We need 4,000 housings a year for a water pump; each collects the water from a 155 mm impeller, carries the pump, and stays in the pipework when motor and impeller are withdrawn. From the point where the shaft axis meets the outlet's centre line, the DN50 inlet face lies 80 mm ahead, the DN32 outlet face 155 mm above (both drilled PN16, with full-face gaskets and screwed counterflanges, whose pipe ends can stand up to 4 mm into the ports), and the floor 132 mm below, with M12 anchors at 70 x 190 mm, centred. The impeller turns anticlockwise seen from the inlet, with its exit 1 to 9 mm behind that point and its 65.6 mm neck 9.5 to 21 mm ahead; the motor bracket's 184.9 mm spigot enters from behind as far as 29 mm and seats at 43 mm under six M8 bolts on a 214 mm circle, and the housing must hold 12 bar at 85 °C, fill from above and empty before frost.

A closed spiral with two ports and feet calls for a cored casting, so this is sand-cast iron with turned fits. The spiral starts at 81 mm radius, 3.5 mm off the impeller, and opens to 100 mm. The volute's round outside is set 5 mm toward the wide side, which evens out the wall. A 66 mm bore leaves 0.2 mm round the impeller's neck and limits leakage back to suction.

Pressure on the 185 mm bore gives 26,900 mm² x 1.2 MPa = 32 kN, or 5.4 kN a bolt, which six lugs take in threads 15 mm deep. Four ribs brace the domed front wall against the inlet flange. The flanges need only 18 and 13 mm because full-face gaskets support them outside the bolts.

The G1/4 drain reaches below the spiral's lowest point, and an 8 mm hole runs on from it into the room behind the impeller. A second G1/4 hole above is for filling.

CAD program (build123d, mm):

```python
"""Casing."""

from collections import namedtuple
from math import copysign, cos, radians, sin, tan
from build123d import *

AXIS_HEIGHT = 132
DRAFT, EDGE_BREAK = 1.5, 0.5
Port = namedtuple("Port", "bore rim circle recess reach thick plate hub_d hub_h thread")
INLET = Port(bore=50, rim=165, circle=125, recess=61, reach=80, thick=18, plate=13, hub_d=76, hub_h=7, thread=59.61)
OUTLET = Port(bore=32, rim=140, circle=100, recess=43, reach=155, thick=13, plate=12, hub_d=53, hub_h=3, thread=41.91)
FLANGE_HOLE = 18
PIPE_ROOM = 4  # a recess for the longest ISO 7-1 pipe end
FLANGE_RIB = 4
SEAT_CUTTER, NUT_SEAT, PLUG_SEAT = 100, 33, 22  # nuts and the fill plug bear on scallops left by a disc cutter
VOLUTE_R, VOLUTE_OFFSET = 103, 5
CHANNEL_X, CHANNEL_W, TONGUE_R, THROAT_R, TONGUE_ANGLE = -6, 17.5, 81, 100, 75
DIFFUSER = [(-70, 56, 48, 7), (-42, 81, 34, 10.5), (-19, 98, 45, 12), (-5, 119, 70, 14.5), (0, 144, 90, 16)]  # y, z, slope, radius
NECK = [(62, 13, 80), (82, 18.5, 68), (102, 21, 46), (122, 22, 28), (144, 23, 23)]  # z, radius, reach toward the throat
CASING_X, RING_R, CASING_BORE, SPIGOT_X = 43, 102, 185, 29
LUG_CIRCLE_R, LUG_R, LUGS = 107, 11, 6
CASING_TAP, CASING_DRILL = 15, 20
RIB_R, RIB_T = 63, 9
FOOT_L, FOOT_T, FOOT_IN, FOOT_OUT = 100, 14, 72, 120
FOOT_PITCH, FOOT_HOLE = (70, 190), 14  # EN 733 hole pattern, for M12
FILL_Y, FILL_Z, FILL_DEPTH = -77.5, 105.5, 52
DRAIN_X, DRAIN_Z, DRAIN_DEPTH = -21, -90, 22
REAR_DRAIN = 8  # runs on into the room behind the impeller
PLUG_D = 13.16
PLUG_CORE = 11.8
PLUG_TAP = 19
EYE_D = 54
NECK_BORE = 66
EYE_X = -21
NECK_X = -9.5
INLET_AT, OUTLET_AT = Pos(-INLET.reach) * Rot(Y=-90), Pos(Z=OUTLET.reach)
CUT = Mode.SUBTRACT


def polar(radius, angle):
    return radius * cos(radians(angle)), radius * sin(radians(angle))


def outline(points, plane=Plane.XY):
    """A polygon; a third number rounds that corner."""
    with BuildSketch(plane) as sketch:
        with BuildLine():
            Polyline([p[:2] for p in points], close=True)
        make_face()
        for u, v, radius in (p for p in points if len(p) == 3):
            fillet(sketch.vertices().sort_by_distance((u, v, 0))[0], radius)
    return sketch.sketch


def turn(points, mode=Mode.ADD, plane=Plane.XY):
    """Revolves (station, radius) points about the plane's first axis."""
    return revolve(outline(points, plane), Axis(plane.origin, plane.x_dir), mode=mode)


def steps(start, *lengths):
    """The half section of a stepped shaft or bore, from (diameter, end) pairs."""
    points = [(start, 0)]
    for diameter, end in lengths:
        points += [(points[-1][0], diameter / 2), (end, diameter / 2)]
    return points + [(points[-1][0], 0)]


def drill(plane, places, diameter, depth, taper=0):
    """Holes that go in against the plane's normal."""
    with BuildSketch(plane) as holes:
        with Locations(*places):
            Circle(diameter / 2)
    extrude(holes.sketch, -depth, taper=taper, mode=CUT)


def blend(part, solid, radius):
    """Adds a solid with a fillet along the joint."""
    add(solid)
    fillet(part.edges(Select.NEW), radius)


def rims(shape, axis, *stations):
    """The outlines of the flat faces that lie across an axis at these stations."""
    return ShapeList(face.outer_wire() for at in stations for face in shape.faces().filter_by(axis).filter_by_position(axis, at - 0.01, at + 0.01))


def bolt_circle(radius, count=4, start=45):
    return [polar(radius, start + 360 * i / count) for i in range(count)]


def nut_seats(port):
    return bolt_circle((port.circle + SEAT_CUTTER - NUT_SEAT) / 2)


def lug_outline():
    with BuildSketch() as sketch:
        Circle(RING_R)
        with PolarLocations(LUG_CIRCLE_R, LUGS):
            Circle(LUG_R)
        fillet(sketch.vertices().sort_by_distance((0, 0, 0))[:2 * LUGS], 12)
    return sketch.sketch


def outlet_neck():
    with BuildPart() as neck:
        for z, radius, reach in NECK:
            with BuildSketch(Plane.XY.offset(z)):
                with BuildLine():
                    EllipticalCenterArc((0, 0), radius, NECK[-1][1], start_angle=0, arc_size=180)
                    EllipticalCenterArc((0, 0), radius, reach, start_angle=180, arc_size=180)
                make_face()
        loft()
    return neck.part


def roof(port, start, end):
    """A disc along z whose end face is drafted both ways from the parting"""
    edge = port.rim / 2 + 1
    ridge = end + copysign(edge * tan(radians(1.1)), end - start)
    with BuildPart() as disc:
        extrude(outline([(-edge, start), (edge, start), (edge, end), (0, ridge, 100), (-edge, end)], Plane.YZ), edge, both=True)
        Cylinder(port.rim / 2, 60, mode=Mode.INTERSECT)
    return disc.part


def casing_flange(port):
    return roof(port, 0, -port.thick - 0.5)


def flange_rib():
    """A low rib under the outlet flange, along the parting."""
    back = -OUTLET.thick - 1.5
    with BuildPart() as rib:
        extrude(outline([(-10, back + 1), (-4, back - FLANGE_RIB, 3), (0, back - FLANGE_RIB - 0.1), (4, back - FLANGE_RIB, 3), (10, back + 1)], Plane.YZ), OUTLET.rim, both=True)
        Cylinder(OUTLET.rim / 2, 60, mode=Mode.INTERSECT)
    return rib.part


def casing_leg():
    """The near foot with its gusset and web, drafted outward from the gusset's inner face."""
    sole, top, half = -AXIS_HEIGHT, FOOT_T + 1 - AXIS_HEIGHT, FOOT_L / 2 + 1
    with BuildPart() as web:
        extrude(outline([(-5, top - 3), (5, top - 3), (5, -35), (-5, -35)], Plane.XY.offset(3)), 44, taper=DRAFT)
        extrude(outline([(43, top - 4), (25, -84, 60), (23, -45), (8, -30), (58, -30), (58, top - 4)], Plane.ZY), 10, both=True, mode=CUT)
    with BuildPart() as leg:
        extrude(outline([(-half, sole - 3), (half, sole - 3), (half, top), (-half, top)]), FOOT_OUT - FOOT_IN, taper=DRAFT)
        fillet(leg.faces().sort_by(Axis.Z)[-1].edges().filter_by(Axis.Y), 4)
        fillet(leg.faces().sort_by(Axis.Y)[-1].edges().sort_by(Axis.Z)[1:], 1.5)
        extrude(outline([(3 - half, top - 1), (half - 3, top - 1), (8.5, -60), (8.5, -30), (-8.5, -30), (-8.5, -60)]), RIB_T, taper=DRAFT)
        fillet(leg.edges().sort_by_distance((0, top, RIB_T))[0], 3)
        blend(leg, web.part, 2.5)
        split(bisect_by=Plane.ZX.offset(sole))
    return Plane.XZ.offset(FOOT_IN) * leg.part


def casing_body():
    """The casing's outside, drafted from a parting through both ports."""
    with BuildPart() as ring:
        extrude(Plane.YZ.offset(6) * lug_outline(), CASING_X - 6)
        revolve(outline([(18, RING_R - 1), (20, RING_R + 1.5), (CASING_X, RING_R + 1.5), (CASING_X, RING_R - 1)], Plane.XY.rotated((136, 0, 0))), Axis.X, 29)
        turn([(6, 0), (6, 88), (11, 106), (17, LUG_CIRCLE_R + LUG_R - 2), (26, 125), (CASING_X, 125), (CASING_X, 0)], Mode.INTERSECT)
    with BuildPart() as boss:
        extrude(outline([(-14.5, 40), (14.5, 40), (14.5, FILL_Z + 2.5), (-14.5, FILL_Z + 2.5)], Plane.XY.offset(15)), -FILL_Y - 4, taper=DRAFT)
        fillet(boss.faces().sort_by(Axis.Z)[-1].edges().filter_by(Axis.Y), 8)
        fillet(boss.faces().sort_by(Axis.Y)[-1].edges().sort_by(Axis.Z)[1:], 2)
    with BuildPart() as rib:
        extrude(outline([(28, -RIB_T / 2 - 1), (RIB_R, -RIB_T / 2, 3), (RIB_R, RIB_T / 2, 3), (28, RIB_T / 2 + 1)], Plane.YZ.offset(-66)), 50, dir=(1, 0, 0))
    with BuildPart() as body:
        # Volute with its domed front wall
        turn([(-30, 0), (-30, 25), (-25.5, 60, 120), (-17, 89, 8), (-16, VOLUTE_R, 11), (16, VOLUTE_R, 11), (19, 30), (19, 0)], plane=Plane((0, -VOLUTE_OFFSET, 0)))
        # Outlet neck and fill boss; inlet neck, flange and ribs
        blend(body, outlet_neck(), 6)
        blend(body, Plane.XZ * boss.part, 3)
        blend(body, turn([(-66, 0), (-66, 33), (-20, 39), (-20, 0)], Mode.PRIVATE), 10)
        blend(body, INLET_AT * casing_flange(INLET), 5)
        for angle in range(0, 360, 90):
            blend(body, Rot(X=angle) * rib.part, 4.5)
        # Drain boss, bolting ring, outlet flange and feet
        blend(body, turn([(DRAIN_X, 0), (DRAIN_X, 10.5), (-4, 11), (-4, 0)], Mode.PRIVATE, Plane.XY.offset(DRAIN_Z)), 3)
        add(ring.part)
        blend(body, OUTLET_AT * casing_flange(OUTLET), 5)
        leg = casing_leg()
        add([OUTLET_AT * flange_rib(), leg, leg.mirror(Plane.XZ)])
    return body.part


def waterway():
    """Suction bore, impeller room, spiral channel and diffuser"""
    spiral = [polar(min(TONGUE_R + (THROAT_R - TONGUE_R) * turned / 300, THROAT_R), 180 - TONGUE_ANGLE - turned) for turned in range(0, 361, 30)]
    with BuildPart() as water:
        with BuildSketch(Plane.YZ.offset(CHANNEL_X)):
            with BuildLine():
                Spline(spiral)
                Line(spiral[-1], spiral[0])
            make_face()
        extrude(amount=CHANNEL_W, dir=(1, 0, 0))
        fillet(water.edges().filter_by(GeomType.BSPLINE), 5)
        turn([(-INLET.reach, 0), (-INLET.reach, INLET.bore / 2), (EYE_X - 2, EYE_D / 2), (NECK_X - 2, EYE_D / 2), (NECK_X - 2, 37), (NECK_X + 1, 41), (CHANNEL_X - 0.1, 65), (CHANNEL_X - 0.1, TONGUE_R - 1),
              (12, TONGUE_R - 1), (SPIGOT_X - 4, CASING_BORE / 2 - 2.5), (CASING_X, CASING_BORE / 2 - 2.5), (CASING_X, 0)])
        for y, z, slope, radius in DIFFUSER:
            with BuildSketch(Plane((0, y, z), x_dir=(0, *polar(1, slope - 90)), z_dir=(0, *polar(1, slope)))):
                Circle(radius)
        loft()
        turn(steps(DIFFUSER[-1][1] - 1, (OUTLET.bore + 1, OUTLET.reach)), plane=Plane.ZX)
    return water.part


with BuildPart() as casing:
    add(casing_body())
    chamfer((rims(casing, Axis.X, -INLET.reach, CASING_X) + rims(casing, Axis.Z, -AXIS_HEIGHT, OUTLET.reach)).edges(), EDGE_BREAK)
    add(waterway(), mode=CUT)
    turn(steps(EYE_X - 2, (NECK_BORE, NECK_X)), CUT)
    turn([(SPIGOT_X - 1, 0), (SPIGOT_X - 1, CASING_BORE / 2), (CASING_X - 2, CASING_BORE / 2), (CASING_X, CASING_BORE / 2 + 0.8), (CASING_X, 0)], CUT)
    for at, port in ((INLET_AT, INLET), (OUTLET_AT, OUTLET)):
        drill(Plane(at), [(0, 0)], port.recess, PIPE_ROOM)
    drill(Plane.YZ.offset(INLET.thick - INLET.reach + 5), nut_seats(INLET), SEAT_CUTTER, 5)
    drill(Plane.XY.offset(OUTLET.reach - OUTLET.thick), nut_seats(OUTLET), SEAT_CUTTER, 5)
    seats = rims(casing, Axis.X, INLET.thick - INLET.reach) + rims(casing, Axis.Z, OUTLET.reach - OUTLET.thick)
    chamfer([seat.edges().sort_by(SortBy.RADIUS)[-1] for seat in seats], EDGE_BREAK)
    drill(Plane.XY.offset(FILL_Z + 5), [(0, FILL_Y - (SEAT_CUTTER - PLUG_SEAT) / 2)], SEAT_CUTTER, 5)
    drill(Plane.YZ.offset(INLET.thick - INLET.reach), bolt_circle(INLET.circle / 2), FLANGE_HOLE, INLET.thick)
    drill(Plane.XY.offset(OUTLET.reach), bolt_circle(OUTLET.circle / 2), FLANGE_HOLE, OUTLET.thick)
    drill(Plane.XY.offset(FOOT_T + 2 - AXIS_HEIGHT), GridLocations(*FOOT_PITCH, 2, 2), FOOT_HOLE, FOOT_T + 2)
    chamfer(casing.edges(Select.LAST).filter_by(GeomType.ELLIPSE), EDGE_BREAK)
    for diameter, depth in ((8, CASING_TAP), (6.8, CASING_DRILL)):
        drill(Plane.YZ.offset(CASING_X), bolt_circle(LUG_CIRCLE_R, LUGS, 0), diameter, depth)
    for seat, depth in ((Plane((0, FILL_Y, FILL_Z)), FILL_DEPTH), (Plane((DRAIN_X, 0, DRAIN_Z), z_dir=(-1, 0, 0)), DRAIN_DEPTH)):
        drill(seat, [(0, 0)], PLUG_D, PLUG_TAP)
        drill(seat, [(0, 0)], PLUG_CORE, depth)
    turn([(0, 0), (0, REAR_DRAIN / 2), (SPIGOT_X - 1, REAR_DRAIN / 2), (SPIGOT_X + 0.5, 0)], CUT, Plane.XY.offset(DRAIN_Z))

result = casing.part
```
